Eight battery cells with bare-metal undersides stand in a row in a steel tray, and their cans must touch neither the tray nor, through it, each other. Each cell is 36 mm thick, 130 mm wide and 1.98 kg, with its bottom edges chamfered by 1.5 mm; the row has a 37 mm pitch, and the tray measures 303 × 133 mm inside. The insulation under them has to last for years of vibration in a vehicle with a 51.2 V supply, and 60 pieces a year are needed.

At 51.2 V almost any plastic film would insulate. What matters is that grit and vibration don't wear through it under 16 kg of cells. I use solid PET sheet, 1 mm thick, which is tough, doesn't soak up water and hardly creeps under the cells' weight, about 4 kPa.

One sheet lies under all eight cells, so there are no joints for metal dust to bridge. It is 294 mm long and 130 mm wide. The row of cells measures 295 mm, so half a millimetre at each end is uncovered, but there the cells' chamfers keep the metal off the tray. The short length keeps its ends off the tray's bends, and its corners have a 3 mm radius.

It is laser-cut from sheet with a self-adhesive back, and stuck to the tray midway between its ends. Loose, it could creep 2.5 mm before it met a bend, and would then leave 3 mm uncovered at the other end, twice the cells' chamfer.

The part in build123d (millimetres):

```python
"""Floor liner."""

from build123d import *

CELL_T = 36
CELL_W = 130
CELLS = 8
LINER_T = 1
CELL_PITCH = CELL_T + LINER_T


def rounded(points, radii):
    """A face through the points, each corner rounded by its radius."""
    with BuildSketch(mode=Mode.PRIVATE) as shape:
        with BuildLine():
            Polyline(*points, close=True)
        make_face()
        for point, r in zip(points, radii):
            if r:
                fillet(shape.vertices().sort_by_distance((*point, 0))[0], r)
    face = shape.sketch.face()
    return face if face.normal_at().Z > 0 else -face


def oblong(w, h, r):
    return rounded([(-w / 2, -h / 2), (w / 2, -h / 2), (w / 2, h / 2), (-w / 2, h / 2)], [r] * 4)


outline = oblong(CELLS * CELL_PITCH - 2, CELL_W, 3)
t = LINER_T
holes = ()

with BuildPart() as plate:
    with BuildSketch():
        add(outline)
        for d, places in holes:
            with Locations(*places):
                Circle(d / 2, mode=Mode.SUBTRACT)
    extrude(amount=t)

result = plate.part
```
